Needed: the large gear of the first reduction in a robot's swing drive. It turns the input sleeve of a hollow reducer.
- Sleeve: 110.06 across and 22 long, ending at a shoulder of 120, with a key 10 wide that stands 3 proud.
- Pinion: 28 teeth, module 2.5, 20°, each tooth 0.1 thinner than standard at the pitch circle, 26 wide, overlapping the sleeve's length by 2 at each end. Centre distance 145.
- The centres may shift by up to 0.22 through the play and tolerances of the neighbours' pilots; the mesh must not bind.
- Peak torque at the pinion 71 N m; this gear turns at up to 1,230 rpm, both ways, in grease.
- Room: 186 in radius.
- Output: 1,000 a year.

A centre distance of 145 at module 2.5 means 116 teeth in the pair, so this gear has 88 and a tip circle of 225. It fills the sleeve's 22 and seats on the shoulder. The wider pinion covers it on both sides.

The peak tooth force is 71/0.035 = 2.0 kN. By the Lewis formula that bends the teeth with 2,030/(22·2.5·0.44) = 84 MPa. The flanks matter more, with fast reversals for years, so the gear is hobbed from 16MnCr5 and case-hardened.

A shift of the centres by 0.22 closes the mesh by about 2·0.22·tan 20° = 0.16. I thin the teeth by 0.1, which with the pinion's 0.1 makes 0.2 of backlash.

The bore is 110, which is 0.06 tight on the sleeve, and a keyway carries the torque. The disc stays plain, without web or holes, so apart from the keyway and the later grinding it is one turning and one hobbing job.

The part in CadQuery (millimetres):

```python
"""Centre gear."""

import math
import cadquery as cq

LEAD = 0.5
MAIN_MOTOR_KEY = (10, 3)
SWING_MODULE = 2.5
CENTRE_TEETH = 88
SWING_BACKLASH = 0.2  # takes up the play of the motor's and the reducer's pilots in the turret
SLEEVE = 110
CENTRE_GEAR_WIDE = 22


def polar(radius, angle):
    return radius * math.cos(math.radians(angle)), radius * math.sin(math.radians(angle))


def keyway_top(d, proud):
    return d / 2 + proud + 0.3


def keyway(d, length, wide, proud):
    """A hub's keyway, toward +x."""
    return cq.Workplane("XY").box(keyway_top(d, proud), wide, length, centered=(False, True, False))


def half_tooth(module, teeth, radius, backlash):
    """Half the angle that a 20 degree involute tooth fills at a radius, in radians."""
    pitch, pressure = module * teeth / 2, math.radians(20)
    here = math.acos(pitch * math.cos(pressure) / radius)
    return (math.pi * module - backlash) / (4 * pitch) + math.tan(pressure) - pressure - math.tan(here) + here


def spur(module, teeth, wide, backlash):
    """A spur gear's toothed disc, with a tooth on +x."""
    pitch = module * teeth / 2
    root, tip = pitch - 1.25 * module, pitch + module
    radii = (root, (root + tip) / 2, tip)
    halves = [math.degrees(half_tooth(module, teeth, r, backlash)) for r in radii]
    disc = cq.Workplane("XY").moveTo(*polar(root, -halves[0]))
    for k in range(teeth):
        middle = 360 * k / teeth
        rising = [polar(r, middle - h) for r, h in zip(radii, halves)]
        falling = [polar(r, middle + h) for r, h in zip(radii, halves)]
        if k:
            disc = disc.lineTo(*rising[0])
        disc = (
            disc.threePointArc(rising[1], rising[2])
            .lineTo(*falling[2])
            .threePointArc(falling[1], falling[0])
        )
    return disc.close().extrude(wide)


# the bore, with a chamfer on each exposed edge
bore = (
    cq.Workplane("XZ")
    .polyline([
        (0, 0),
        (SLEEVE / 2 + LEAD, 0),
        (SLEEVE / 2, LEAD),
        (SLEEVE / 2, CENTRE_GEAR_WIDE - LEAD),
        (SLEEVE / 2 + LEAD, CENTRE_GEAR_WIDE),
        (0, CENTRE_GEAR_WIDE),
    ])
    .close()
    .revolve(360, (0, 0), (0, 1))
)

result = (
    spur(SWING_MODULE, CENTRE_TEETH, CENTRE_GEAR_WIDE, SWING_BACKLASH)
    .cut(bore)
    .cut(keyway(SLEEVE, CENTRE_GEAR_WIDE, *MAIN_MOTOR_KEY))
)
```
